Background: electronics sit in a bay under the deck of a small sailing catamaran. This part keeps spray and short dunkings out between the deck and the hatch.

Requirements, from the centre of the opening:

- Deck opening 55 x 110 mm, corner radius 5.
- Hatch 75 x 130 mm, corner radius 10. Nothing may show beyond its edge.
- Six screws at x ±32.5 mm and y -52, 0 and +52 mm. Round each one a 5.5 mm stand-off comes down from the hatch to the deck.
- With the screws tight, the gap between hatch and deck is 2 mm.
- The hatch is thin printed plastic and must not bow between screws.
- It is opened often and has to seal again. Fresh water, up to 40 °C.
- Two a year.

A thin hatch on six screws can't squeeze a hard seal evenly, so I choose soft closed-cell foam. It needs little force, and water can't soak through it. It's laser cut from 3 mm sheet, since two pieces a year don't repay a cutting die or a mould. The sheet is EPDM foam free of chlorine, which stands water and 40 °C. Neoprene or PVC foam gives off hydrogen chloride under the laser and mustn't be used.

In the 2 mm gap the foam is squeezed by a third. The stand-offs set that, however hard the screws are turned.

The ring follows the hatch outside, 0.5 mm in from its edge, and the opening inside, which makes it 9.5 mm wide all round. The screw holes are 5.9 mm, to pass the stand-offs with 0.2 mm to spare. About 1.5 mm of foam is left outside each hole, and 2 mm on the side of the opening. That is the narrowest seal, and its wider part guards the opening.

A ring flush with the hatch's edge would show, through its 0.2 mm of play and the bulge of the squeezed foam. So the outside comes in by 0.5 mm all round, to 74 x 129 mm with a corner radius of 9.5. That takes up the play and leaves 0.3 mm for the bulge.

The model, in CadQuery:

```python
"""Hatch gasket."""

import cadquery as cq

HATCH = (55, 110)
LID = (75, 130)
EDGE_GAP = 0.5  # keeps the foam's play and bulge within the hatch's edge
GASKET_T = 3  # closed-cell EPDM foam, free of chlorine for the laser
STANDOFF_D = 5.5
LID_SCREWS = [(x, y) for x in (-32.5, 32.5) for y in (-52, 0, 52)]

opening = (
    cq.Workplane("XY")
    .box(*HATCH, GASKET_T, centered=(True, True, False))
    .edges("|Z")
    .fillet(5)
)

gasket = (
    cq.Workplane("XY")
    .box(
        LID[0] - 2 * EDGE_GAP,
        LID[1] - 2 * EDGE_GAP,
        GASKET_T,
        centered=(True, True, False),
    )
    .edges("|Z")
    .fillet(10 - EDGE_GAP)
    .cut(opening)
    .faces(">Z")
    .workplane(origin=(0, 0, 0))
    .pushPoints(LID_SCREWS)
    .hole(STANDOFF_D + 0.4)
)

result = gasket
```
